A muscle sensor looks through a window in the wall of an arm prosthesis's suction socket. This part joins the sensor to the wall.
- Sensor: 27 x 18 mm with 5 mm corners, 9.5 mm deep.
- Window: 31 x 22 mm with 7 mm corners, concentric with the sensor. A flat land 3 mm wide surrounds it on the outside.
- The sensor must follow the muscle as it swells, and be able to shift within the window.
- No air or sweat may pass. Suction inside the socket reaches 24.5 kPa.
- Warm, damp, worn all day.
- 400 a year.

The sensor has to move while its window stays airtight, so the joint itself must be the spring. I use a flat frame of 1 mm NBR sheet. At 400 a year a laser cuts it without a tool.

The opening is the sensor's own 27 x 18 mm outline, so the sheet's edge can be bonded all round its side. The outside measures 37 x 28 mm with 10 mm corners and covers the whole 3 mm land for the adhesive. Between the land and the sensor a free strip of rubber 2 mm wide remains, and this is what flexes.

Suction pushes on the 640 mm2 window with 0.0245 x 640 = 16 N. Spread over the sensor's 81 mm perimeter and 1 mm of thickness, that is 0.2 MPa of shear, which is low for rubber. Rounded corners keep the strip the same width all round.

CAD program (FreeCAD, mm):

```python
"""Electrode mount. It closes the window against sweat, and lets the electrode ride on the muscle."""

import FreeCAD as App
import Part
from FreeCAD import Vector

ELECTRODE = (27, 18, 9.5)
ELECTRODE_FLOAT = 2
MOUNT_RIM = 3
MOUNT_T = 1


def electrode_outline(grow):
    length = ELECTRODE[0] + 2 * grow
    width = ELECTRODE[1] + 2 * grow
    plate = Part.makeBox(length, width, MOUNT_T, Vector(-length / 2, -width / 2, 0))
    corners = [e for e in plate.Edges if e.BoundBox.ZLength > MOUNT_T / 2]
    return plate.makeFillet(5 + grow, corners)


mount = electrode_outline(ELECTRODE_FLOAT + MOUNT_RIM).cut(electrode_outline(0))

result = mount
Part.show(result)
```
